The top sheet of a tracked robot chassis carries customers' equipment and covers the tracks, battery and electrics.

Positions are from the sheet's middle, as (across, forward), in mm.
- Frame below: rails 30 mm wide at 245 each side, and cross members at -455, 135 and 449 forward. M8 bolts at 245 each side, at -442.5, -147.5, 147.5 and 442.5.
- Accessory flange centred at (0, 390): 46 mm centre hole, M8 bolts on a 118 mm square and one in the middle of its front side.
- Payload cables come up at (0, 91) and need at least 75 x 50.
- A cover takes 4 mm holes at 308 each side, at -436, -178 and 80, and at 108 and 267 each side, at -488.
- Tracks reach 320 each side.
- Load: 100 kg, spread.
- Rain and boots; lifted off for service. 100 a year.

Covering the tracks sets the width at 640 mm. A length of 1,000 leaves 12 mm from the cover's rear holes to the edge.

The largest unsupported bay is 560 x 460 mm. With 100 kg spread over a 3 mm steel sheet, it sags under 1 mm: 0.0056 x 0.00156 x 460⁴ / 519,000 = 0.8. Aluminium of the same thickness would weigh 5 kg instead of 15 but sag three times as far, so I keep S235 and accept the mass.

The sheet stays flat, with no folds, so the laser cuts outline, opening and every hole in one set-up, and their positions agree. M8 holes are 9 mm, which lets the sheet find eight bolts in a welded frame. The cable opening is 84 x 60. Outer corners have a 5 mm radius, and powder coat follows.

CAD program (build123d, mm):

```python
"""Deck."""

from build123d import *

SIDES = {"right": 1, "left": -1}
CLEAR = {3: 3.4, 4: 4.5, 5: 5.5, 6: 6.6, 8: 9, 10: 11}  # clearance holes, ISO 273 medium
DECK_L, DECK_W, DECK_T, DECK_R = 1000, 640, 3, 5
DECK_BOLT_X, DECK_BOLT_PITCH, DECK_BOLTS = 245, 295, 4
OPENING_W, OPENING_L, OPENING_Y, OPENING_R = 84, 60, 91, 1.5
MOUNT_Y, MOUNT_D, MOUNT_SQUARE = 390, 46, 118
EDGE_HOLE_D, EDGE_HOLE_INSET = 4, 12
EDGE_HOLE_Y, EDGE_HOLE_PITCH, EDGE_HOLES = -436, 258, 3
END_HOLE_X = (108, 267)


def grid(centre, span):
    """The four corners of a hole pattern."""
    return [(centre[0] + i * span[0] / 2, centre[1] + j * span[1] / 2) for i in (-1, 1) for j in (-1, 1)]


with BuildPart() as deck:
    with BuildSketch():
        RectangleRounded(DECK_W, DECK_L, DECK_R)
        with Locations((0, OPENING_Y)):
            RectangleRounded(OPENING_W, OPENING_L, OPENING_R, mode=Mode.SUBTRACT)
    extrude(amount=DECK_T)
    with GridLocations(2 * DECK_BOLT_X, DECK_BOLT_PITCH, 2, DECK_BOLTS):
        Hole(CLEAR[8] / 2)
    with Locations((0, MOUNT_Y)):  # flange mount for an accessory
        Hole(MOUNT_D / 2)
        with Locations(*grid((0, 0), (MOUNT_SQUARE, MOUNT_SQUARE)), (0, MOUNT_SQUARE / 2)):
            Hole(CLEAR[8] / 2)
    for side in SIDES.values():  # holes for a cover
        with Locations(*[(side * (DECK_W / 2 - EDGE_HOLE_INSET), EDGE_HOLE_Y + k * EDGE_HOLE_PITCH) for k in range(EDGE_HOLES)]):
            Hole(EDGE_HOLE_D / 2)
        with Locations(*[(side * x, EDGE_HOLE_INSET - DECK_L / 2) for x in END_HOLE_X]):
            Hole(EDGE_HOLE_D / 2)

result = deck.part
```
